Design the front of a drone's camera ball. It carries three windows and keeps rain off the lenses.

All sizes run from the ball's centre, where the tilt axis crosses. The rear shell is a ball of 40 mm radius, cut to 45 mm wide; it ends in a flat plane 12 mm ahead of the centre. Three ST2.2 screws come through it from behind and reach 6.5 mm past that plane, at 16.5 mm left and right, 24 mm up, and on the middle line 33 mm down.

The thermal lens barrel is 36 mm across, 8.5 mm up, and ends 30 mm ahead. Two 14 mm barrels lie 9.6 mm left and right, 23 mm down, and end 27 mm ahead. The windows are discs 1.5 mm thick, 40 mm and 16 mm across, and are bonded in.

The ball tilts 30° up and 90° down under a flat ceiling 44 mm above the centre. Loads are only wind and handling. We build 100 a year.

The large lens reaches the ball's skin and the small ones stand up to 1.8 mm past it, so round windows cannot lie within it. I cut the ball flat 28 mm ahead of the centre and let a round bezel stand out for each window. The large one ends at 32 mm, the small ones at 29 mm. That leaves 0.5 mm between each barrel and its glass. At 30° up the large bezel's top edge is 42 mm above the centre, 2 mm under the ceiling.

Each window lies flush in a recess with 0.3 mm of play for the adhesive, on a ledge 2 mm wide for the large one and 1 mm for the small ones. The bond all round keeps rain out at the windows. The joint with the rear shell needs a seal of its own: two rims meet there under three screws, 1.5 mm wide on the flat sides and 1.2 mm where the seam groove runs, and if they were bare, rain could creep between them to the lenses. It could also creep in along the screws, whose holes cross the joint inside the rim. So a thin bead of neutral-cure silicone goes all round that rim, and round each screw hole, before the ball is screwed shut. Whoever opens the ball must clean both rims and lay a new bead.

The part is sintered in PA12 and painted: three bezels, a 1.5 mm skin and inside bosses need no tool at 100 a year. The bosses are 6.4 mm across, with 1.7 mm pilots 7.5 mm deep, so the tapping screws do not bottom.

CAD program (FreeCAD, mm):

```python
"""Camera face."""

import math
import FreeCAD as App
import Part
from FreeCAD import Vector

SMALL_PILOT = 1.7
PRINTED = 0.3
GROOVE_W, GROOVE_H = 0.8, 0.4  # of a seam that only shows
BALL_R, BALL_HALF, BALL_WALL, BALL_SPLIT = 40, 22.5, 1.5, -12
BALL_SEAMS = (BALL_SPLIT, -6)
WINDOWS = [(0, 8.5, 40, -32, 36, 36), (-9.6, -23, 16, -29, 14, 33), (9.6, -23, 16, -29, 14, 33)]
WINDOW_T, BEZEL = 1.5, 1.4
FACE_SCREWS = [(-16.5, 24), (16.5, 24), (0, -33)]


def block(x, y, z):
    """A box between three pairs of coordinates."""
    size = [abs(b - a) for a, b in (x, y, z)]
    return Part.makeBox(*size, Vector(min(x), min(y), min(z)))


def posts(d, y, at):
    """Cylinders along y between two depths, at (x, z) points."""
    return [Part.makeCylinder(d / 2, abs(y[1] - y[0]), Vector(px, min(y), pz), Vector(0, 1, 0))
            for px, pz in at]


def ball(wall=0.0):
    """A sphere with flat sides at both ends of x."""
    radius = BALL_R - wall
    angle = math.degrees(math.asin((BALL_HALF - wall) / radius))
    return Part.makeSphere(radius, Vector(0, 0, 0), Vector(1, 0, 0), -angle, angle, 360)


def ball_seams():
    slabs = [block((-BALL_R, BALL_R), (y - GROOVE_W / 2, y + GROOVE_W / 2), (-BALL_R - 1, BALL_R + 1))
             for y in BALL_SEAMS]
    seams = slabs[0].fuse(slabs[1]).cut(ball(GROOVE_H))
    return seams.common(block((2 - BALL_HALF, BALL_HALF - 2), (-BALL_R, BALL_R), (-BALL_R - 1, BALL_R + 1)))


front = WINDOWS[0][3]
room = ball(BALL_WALL)
room = room.cut(posts(6.4, (-BALL_R, 0), FACE_SCREWS))
room = room.cut(block((-BALL_R, BALL_R), (-BALL_R, front + 6), (-BALL_R, BALL_R)))
for x, z, d, y, *_ in WINDOWS:
    room = room.cut(posts(d + 2 * BEZEL - 0.4, (-BALL_R, y + 12), [(x, z)]))
room = room.removeSplitter()

face = ball().cut(block((-BALL_R, BALL_R), (-BALL_R, WINDOWS[1][3] + 1), (-BALL_R, BALL_R)))
for x, z, d, y, *_ in WINDOWS:
    face = face.fuse(posts(d + 2 * BEZEL, (y, BALL_SPLIT), [(x, z)]))
face = face.removeSplitter()
face = face.cut(room).cut(ball_seams())
face = face.cut(block((-BALL_R, BALL_R), (BALL_SPLIT, BALL_R), (-BALL_R, BALL_R)))  # rim and screw holes are sealed to the rear shell with silicone
for x, z, d, y, barrel, _ in WINDOWS:
    face = face.cut(posts(d + PRINTED, (y - 1, y + WINDOW_T), [(x, z)]))
    face = face.cut(posts(barrel + PRINTED, (y, BALL_SPLIT), [(x, z)]))
face = face.cut(posts(SMALL_PILOT, (BALL_SPLIT - 7.5, BALL_SPLIT), FACE_SCREWS))

result = face.removeSplitter()
Part.show(result)
```
